We lift the two switchgear modules of a substation by crane, each from four points low on its sides. I need the piece that takes the shackle: eight a house, 320 a year.

It joins the outer face of the base beam, a 100 x 80 x 4 mm steel tube whose face is 80 mm high. The shackle hole is 32 mm across. Its axis runs along the beam, level with the middle of the face and 45 mm out from it, so that the sling rises clear of the roof edge, which overhangs by 8 mm.

The heavier module is estimated at 2400 kg. Count on only two of the four points, with 1.3 for snatch: 2400 x 9.81 x 1.3 / 2 = 15.3 kN, straight up.

The piece stays on the house outdoors. It may stand out 280 mm before it passes the widest module.

The pull of 15.3 kN acts 45 mm from the beam, so the root sees bending as well as shear. I set a flat plate on edge, upright and square to the beam, so that its full height resists the pull.

The plate is 12 mm thick, 70 mm high and stands out 80 mm. At the weld, 15,300 x 45 / (12 x 70² / 6) = 70 MPa, which S235 carries easily and which leaves room for a sling that pulls a few degrees aslant.

The height also protects the beam. The weld ends 5 mm from the tube's top and bottom, so the bending goes into those two walls and not into the middle of a 4 mm face.

Around the 32 mm hole there are 19 mm of steel at the tip and on both sides. The outer corners are cut back by 20 mm. This keeps about the same 19 mm there and takes off two sharp points that people walk past.

It is laser-cut with its hole in one pass and needs no machining.

The part in build123d (millimetres):

```python
"""Lifting lug."""

from build123d import *

EYE_L, EYE_W, EYE_T, EYE_BEVEL, EYE_HOLE, EYE_AT = 80, 70, 12, 20, 32, 45  # lifting lugs
CUT = Mode.SUBTRACT
AXES = {"x": (Plane.YZ, Vector(1, 0, 0)), "y": (Plane.XZ, Vector(0, 1, 0)), "z": (Plane.XY, Vector(0, 0, 1))}


def about(size, middle=0):
    return middle - size / 2, middle + size / 2


def slab(sketch, axis, span, mode=Mode.ADD):
    """Extrudes a sketch, drawn on the other two axes, over a span of this one."""
    plane, way = AXES[axis]
    extrude(Pos(way * min(span)) * plane.location * sketch, abs(span[1] - span[0]), dir=way, mode=mode)


def block(xs, ys, zs, mode=Mode.ADD):
    with Locations(tuple(sum(span) / 2 for span in (xs, ys, zs))):
        Box(*(abs(span[1] - span[0]) for span in (xs, ys, zs)), mode=mode)


def boss(d, axis, span, spots=((0, 0),), mode=Mode.ADD):
    with BuildSketch() as discs:
        with Locations(*spots):
            Circle(d / 2)
    slab(discs.sketch, axis, span, mode)


def drill(d, axis, span, spots=((0, 0),)):
    boss(d, axis, span, spots, CUT)


with BuildPart() as lug:
    block(about(EYE_T), (-EYE_L, 0), about(EYE_W))
    chamfer(lug.edges().filter_by(Axis.X).group_by(Axis.Y)[0], EYE_BEVEL)
    drill(EYE_HOLE, "x", about(EYE_T), [(-EYE_AT, 0)])

result = lug.part
```
